This lid closes the lift-out dust box of a cleaning robot and carries its handle. Origin at the robot's centre on the floor, y to the rear, z up, in mm.

- Box: 128 x 87, y = -39 to 48, rim at z = 45.6. A glued-on 2 mm foam gasket (modulus 0.04 MPa) is to be squeezed to 1.3 mm. A bar of it at y = 40 seals the filter's top.
- Pads on the box's sides, x = ±65, centred on y = 4.5 and 16 wide, offer an edge at z = 34 to hold on to.
- Key on the box's front, centred on x = 20, 10 wide and 1.2 proud, up to the rim: a lid turned round must not go on.
- Air outlet: its gasket lies on the box's back from x = -5.4 to 55.4, up to z = 45.8.
- Well round it: 135.2 x 91.3. The robot's own cover, at z = 53, keeps the box down.
- Handle: a flat bow on two 2 x 12 mm pins, axis at y = 12, z = 50.8, eyes centred on x = ±40. It lifts about 6 N.
- Opened by hand; contents visible. The mould may have two side actions.
- 30,000 a year.

The gasket sets the load: 0.04 x 0.35 MPa on 415 x 2 mm of rim and 122 x 2.5 mm of the filter's top is 16 N, which would bow a plain sheet between its two fastenings. So the 1.6 mm plate of clear ABS has a rib all round and another at y = 40, over the gasket's bar. They reach z = 52.8, where the robot's cover holds them down.

Two hooks, 12.5 mm wide and 1.3 mm thick, snap under the pads with a bite of about 0.7 mm. On the way they bend by 0.85 mm, which over 12.9 mm of length strains them by 1.5 x 1.3 x 0.85 / 12.9² = 1%, safe for repeated use. A tail below each barb gives the fingertip a hold.

A window in the plate above each barb lets the mould form its upper face from above. That saves the two side actions for the handle's lugs, whose 1.97 mm holes grip the pins. Eight tapered tabs guide the lid onto the box and into the well. Turned round, the lid lands on the box's key with its tab at x = -20. Both rear tabs keep clear of the outlet's gasket.

CAD program (CadQuery, mm):

```python
"""Bin lid."""

import cadquery as cq


def both(*places):
    """Each place (x, y) or (x, y, angle) on the left, then on the right."""
    return [(s * p[0], p[1], *[s * a for a in p[2:]]) for p in places for s in (1, -1)]


LOW_DRAFT, SHUT_OFF = 0.6, 3.5  # the last where the two halves of a mould slide shut on each other
THIN_WALL = 1.6
RIB = 1.7
THIN_CORNER = 0.8
PIN = 2  # the handle's pins
BIN_W = 128
BIN_Y = (-39, 48)
BIN_STEP = (-15, 31.2)
BIN_R = 5
BIN_LID_Z = 46.9
BIN_CATCH_Z = 34
FILTER = (122.6, 30, 12)
FILTER_Y = 28.5
BIN_BRIM, BIN_TOP, CROSS_BAR_Y = 1.5, 52.8, FILTER_Y + FILTER[2] - 0.5
BIN_HOOKS, BIN_HOOK_W = both((BIN_W / 2 + 1.1, sum(BIN_Y) / 2, 90)), 12.5
LID_KEY_X = 20
LID_KEY = (10, 1.2)
HANDLE_R = 40
HANDLE_W = 7
HANDLE_Y = 12
HANDLE_Z = 50.8
BIN_MIDDLE, BIN_L = (0, sum(BIN_Y) / 2), BIN_Y[1] - BIN_Y[0]


def rectangle(w, h, r):
    return cq.Sketch().rect(w, h).vertices().fillet(r)


def across(points, width):
    """Extrudes a section of (y, z) to both sides along x."""
    return cq.Workplane("YZ").polyline(points).close().extrude(width / 2, both=True)


def placed(body, place):
    """The body turned about z and moved to (x, y, angle)."""
    x, y, angle = place
    return body.rotate((0, 0, 0), (0, 0, 1), angle).translate((x, y, 0))


def pin_hole(d):
    return cq.Workplane("YZ", origin=(-BIN_W / 2, HANDLE_Y, HANDLE_Z)).circle(d / 2).extrude(BIN_W)


def bin_hook_flanks(back):
    """A hook of the bin's lid narrows from its root, and so does the window over its barb."""
    return (
        cq.Workplane("XY", origin=(0, 0, top))
        .center(0, (back + 1.9) / 2)
        .rect(BIN_HOOK_W, 1.9 - back)
        .extrude(BIN_STEP[1] - 4 - top, taper=SHUT_OFF)
    )


top = BIN_LID_Z + THIN_WALL
lid = (
    cq.Workplane("XY", origin=(*BIN_MIDDLE, BIN_LID_Z))
    .placeSketch(rectangle(BIN_W + 5.2, BIN_L + 2 * BIN_BRIM, BIN_R))
    .extrude(THIN_WALL)
)

# A frame and a cross rib keep the lid flat on its gasket; the robot's cover holds the bin down by them
floor = cq.Workplane("XY", origin=(*BIN_MIDDLE, top))
frame = floor.placeSketch(rectangle(BIN_W - 4, BIN_L, BIN_R)).extrude(BIN_TOP - top, taper=LOW_DRAFT)
opening = floor.placeSketch(rectangle(BIN_W - 4 - 2 * RIB, BIN_L - 2 * RIB, BIN_R - RIB)).extrude(
    BIN_TOP - top, taper=-LOW_DRAFT
)
cross_rib = (
    cq.Workplane("XY", origin=(0, CROSS_BAR_Y, top)).rect(BIN_W - 6, RIB).extrude(BIN_TOP - top, taper=LOW_DRAFT)
)
lid = lid.union(frame.cut(opening)).union(cross_rib)
feet = cq.selectors.BoxSelector(
    (-BIN_W / 2 + 1, BIN_Y[0] - 0.5, top - 0.01),
    (BIN_W / 2 - 1, BIN_Y[1] + 0.5, top + 0.01),
    boundingbox=True,
)
lid = lid.edges(feet).fillet(THIN_CORNER)
lid = lid.cut(pin_hole(PIN + 0.6))

# Two hooks, and eight locating tabs with lead-ins to the bin and to its well; a window over each barb frees it from the mould
barb = [(0, 0), (1, 0), (1, -0.5), (-0.1, -2.6), (-0.2, -6), (-1.25, -6)]  # with a tail for the fingertip
hook = across(
    [(-0.16, top), *[(y, BIN_CATCH_Z + z) for y, z in barb], (-1.45, BIN_LID_Z), (-1.43, top)],
    BIN_HOOK_W + 1,
).intersect(bin_hook_flanks(-4))
window = bin_hook_flanks(-0.8)
for place in BIN_HOOKS:
    lid = lid.cut(placed(window, place)).union(placed(hook, place))

tab = [(-0.1, 0), (-0.15, -4.1), (-0.3, -4.5), (-0.85, -4.5), (-1.15, -3.9), (0.05 - BIN_BRIM, -1), (0.05 - BIN_BRIM, 0)]
tabs = [
    *both((BIN_W / 2, BIN_Y[0] + 12, 90), (BIN_W / 2, BIN_Y[1] - 12, 90), (45, BIN_Y[0], 0)),
    (-45, BIN_Y[1], 180),
    (-LID_KEY_X, BIN_Y[1], 180),
]
tab_body = across([(y, BIN_LID_Z + z) for y, z in tab], LID_KEY[0])
for place in tabs:
    lid = lid.union(placed(tab_body, place))

# Lugs of the handle
lug = (
    across(
        [
            (HANDLE_Y - 3, top),
            (HANDLE_Y + 3, top),
            (HANDLE_Y + 2, HANDLE_Z + 1.95),
            (HANDLE_Y - 2, HANDLE_Z + 1.95),
        ],
        4,
    )
    .faces(">Z")
    .edges("|X")
    .fillet(1.5)
)
for x, y in both((HANDLE_R + HANDLE_W / 2 + 2.3, 0)):
    lid = lid.union(lug.translate((x, y, 0)))
lid = lid.cut(pin_hole(PIN - 0.03))

result = lid
```
